Please design a servo's bottom cover; expect splashes. Datum: the centre of its seam with the middle case, 40 x 20 mm outside and 38 x 18 inside, z upward.

Four screws at (±17.7, ±7.7), 2 mm thick with heads 3.3 mm across and 1.4 high, clamp the housing through this part. Their heads must bear at z -4.4.

A motor 17 mm across stands at x 9.25. Its can ends at z -2.1, its 6 mm rear bush at -3.3 and its solder tags at -3.7. If its glue fails it may drop 0.4 mm at most.

A circuit board, 16 mm wide, lies with its underside at z 3. Ribs lie just over its long edges at x -12.9 and -4.4; support it there.

The lead leaves the middle of the -x end in a rubber grommet, waist 6 x 3.6 x 1.35 mm. Yearly need: 50,000.

This is a shallow tray, injection moulded in PBT with 30% glass and parted at the seam. The floor is 1.1 mm thick, which leaves 0.4 mm under the motor's tags.

A 6 mm pad, 0.5 mm high, stands 0.3 mm below the motor's bush and catches it if the glue lets go. Four posts rise to z 3 under the board's edges, opposite the ribs.

Lips 0.8 mm high on three sides locate the cover with 0.05 mm of gap and make a step against splashes. The side lips end at x 4, before they would meet the motor. From there to the corner posts, over 11 mm on each side, and beside the grommet the seam is a plain butt joint, which alone would let splashes in. So a 0.5 mm bead of neutral-cure silicone is laid round the whole seam, inside the screws and over the grommet, just before the cover is closed. The seam's face is 0.8 mm wide at its narrowest, beside the screw holes, and takes the bead. The silicone is a low-volatile grade for electronics, because vapour from common grades fouls a motor's brushes. The screws are driven while it is wet, so that it squeezes flat; a cover that is opened later needs a fresh bead.

The grommet's notch is 5.6 mm wide and 3.2 deep, 0.4 less than the waist each way, so closing the cover squeezes the rubber. It is open at the seam, and the grommet drops in with its wires already through.

The screw seats are 3.8 mm across and break out through the bevelled lower edge. The heads stand 0.6 mm proud.

CAD program (build123d, mm):

```python
"""Bottom cover."""

import math
from build123d import *

LENGTH, WIDTH, CORNER_R = 40, 20, 1.5
WALL = 1
DRAFT = 0.5
FOOT = 0.6  # the screw heads stand this far proud of the cover
COVER_H, MIDDLE_H = 5.2, 20.8
EDGE_R = 0.2
INSIDE_R = 0.3
LIP_T, LIP_H, LIP_GAP = 0.9, 0.8, 0.05  # locating lips behind the lower seam
SIDE_LIP_L, END_LIP_L = 29, 9
SCREW_X, SCREW_Y = 17.7, 7.7
HEAD_H = 1.4
HEAD_SEAT_D = 3.8
CLEARANCE_D = 2.2
POST_D = 4
STAGE_1 = (0.3, 9, 46, 0.08)
STAGE_4 = (0.5, 10, 34, 0.03)  # both are gear pairs: module, teeth of pinion and wheel, backlash; here they only place the motor


def centres(stage):
    return stage[0] * (stage[1] + stage[2]) / 2


OUTPUT_X = -10
CENTRE_X = OUTPUT_X + centres(STAGE_4)
MOTOR_X = CENTRE_X + centres(STAGE_1)
FLOOR_Z, FLOOR_T = -0.7, 1.8
PLAY = 0.15  # end play that outlasts the mouldings' scatter
CHAMFER, LEAD_IN = 0.1, 0.3
RIB_T = 1
MOTOR_D, MOTOR_L = 17, 20.4
MOTOR_Z = FLOOR_Z - FLOOR_T
MOTOR_BOSS_D, MOTOR_BOSS_H = 6, 1.2
BOARD_W = 16
BOARD_X, BOARD_LIFT = -9.4, 3  # its centre, and its underside above the lower seam
BOARD_RESTS, BOARD_GRIP = (-3.5, 5), 0.7  # where ribs hold its long edges, and by how much
COVER_DRAFT = 1
COVER_WALL, COVER_FLOOR, COVER_LIP_END = 1.3, 1.1, 4  # the side lips end short of the motor
BEVEL_W, BEVEL_H = 1, 1.9
NOTCH_W, NOTCH_H = 5.6, 3.2
UP = (Align.CENTER, Align.CENTER, Align.MIN)
DOWN = (Align.CENTER, Align.CENTER, Align.MAX)
SCREWS = [(sx * SCREW_X, sy * SCREW_Y) for sx in (-1, 1) for sy in (-1, 1)]
ROOM_L, ROOM_W = LENGTH - 2 * WALL, WIDTH - 2 * WALL


def room(mouth, depth, angle=DRAFT, wall=WALL):
    """The inside of a case part, narrowing from its mouth; each corner is filled by a screw post."""
    with BuildPart() as inside:
        with BuildSketch(Plane.XY.offset(mouth)) as outline:
            Rectangle(LENGTH - 2 * wall, WIDTH - 2 * wall)
            with GridLocations(2 * SCREW_X + POST_D, 2 * SCREW_Y + POST_D, 2, 2):
                RectangleRounded(2 * POST_D, 2 * POST_D, POST_D / 2, mode=Mode.SUBTRACT)
            fillet([v for v in outline.vertices() if abs(v.X) > LENGTH / 2 - wall - EDGE_R or abs(v.Y) > WIDTH / 2 - wall - EDGE_R], 2 * INSIDE_R)
        extrude(amount=depth)
        draft(inside.faces().sort_by(Axis.Z)[1:-1], Plane.XY.offset(mouth), math.copysign(angle, depth))
        fillet(inside.edges().group_by(Axis.Z)[-1 if depth > 0 else 0], INSIDE_R)
    return inside.part


def lip_outline(z, ends, gap, side_end=SIDE_LIP_L / 2):
    """Lips that stand just inside the next part's walls."""
    with BuildSketch(Plane.XY.offset(z)) as lips:
        with Locations((side_end, 0)), GridLocations(0, ROOM_W - 2 * gap - LIP_T, 1, 2):
            Rectangle(SIDE_LIP_L / 2 + side_end, LIP_T, align=(Align.MAX, Align.CENTER))
        with Locations([(end * (ROOM_L / 2 - gap - LIP_T / 2), 0) for end in ends]):
            Rectangle(LIP_T, END_LIP_L)
    return lips.sketch


floor, seat = COVER_FLOOR - COVER_H, HEAD_H - FOOT - COVER_H
with BuildPart() as cover:
    with BuildSketch():
        RectangleRounded(LENGTH, WIDTH, CORNER_R)
    extrude(amount=BEVEL_H - COVER_H, taper=COVER_DRAFT)
    extrude(cover.faces().sort_by(Axis.Z)[0], BEVEL_H, taper=math.degrees(math.atan2(BEVEL_W, BEVEL_H)))
    # Inside
    add(room(0, floor, COVER_DRAFT, COVER_WALL), mode=Mode.SUBTRACT)
    # Lips, each on a ledge that runs down to the floor; a bead of silicone, laid at assembly, seals the seam round them
    extrude(lip_outline(LIP_H, (1,), LIP_GAP, COVER_LIP_END), floor - LIP_H, taper=-DRAFT)
    with Locations((MOTOR_X, 0, floor)):
        Cone(MOTOR_D / 2 + CHAMFER, MOTOR_D / 2 + LEAD_IN, 2 * LIP_H - floor, align=UP, mode=Mode.SUBTRACT)
        Cylinder(MOTOR_BOSS_D / 2, MIDDLE_H + MOTOR_Z - MOTOR_L - MOTOR_BOSS_H - floor - 2 * PLAY, align=UP)  # keeps the motor in mesh if its glue lets go
    # Posts that carry the board under the ribs of the middle case
    post_y = BOARD_W / 2 - BOARD_GRIP
    with BuildSketch(Plane.XY.offset(BOARD_LIFT)):
        with Locations([(BOARD_X + x, side * (post_y + ROOM_W / 2 - EDGE_R) / 2) for x in BOARD_RESTS for side in (-1, 1)]):
            Rectangle(2 * RIB_T, ROOM_W / 2 - EDGE_R - post_y)
    extrude(amount=floor - BOARD_LIFT, taper=-DRAFT)
    # Screw holes, and seats for the heads that break out through the bevel
    with Locations([(x, y, seat) for x, y in SCREWS]):
        Cone(CLEARANCE_D / 2, CLEARANCE_D / 2 + CHAMFER, -seat, align=UP, mode=Mode.SUBTRACT)
        Cylinder(HEAD_SEAT_D / 2, HEAD_H, align=DOWN, mode=Mode.SUBTRACT)
    # Notch for the grommet
    with BuildSketch(Plane.YZ.offset(-LENGTH / 2)):
        Trapezoid(NOTCH_W, NOTCH_H, 90 - COVER_DRAFT, rotation=180, align=(Align.CENTER, Align.MIN))
    extrude(amount=2 * WALL, mode=Mode.SUBTRACT)

result = cover.part
```
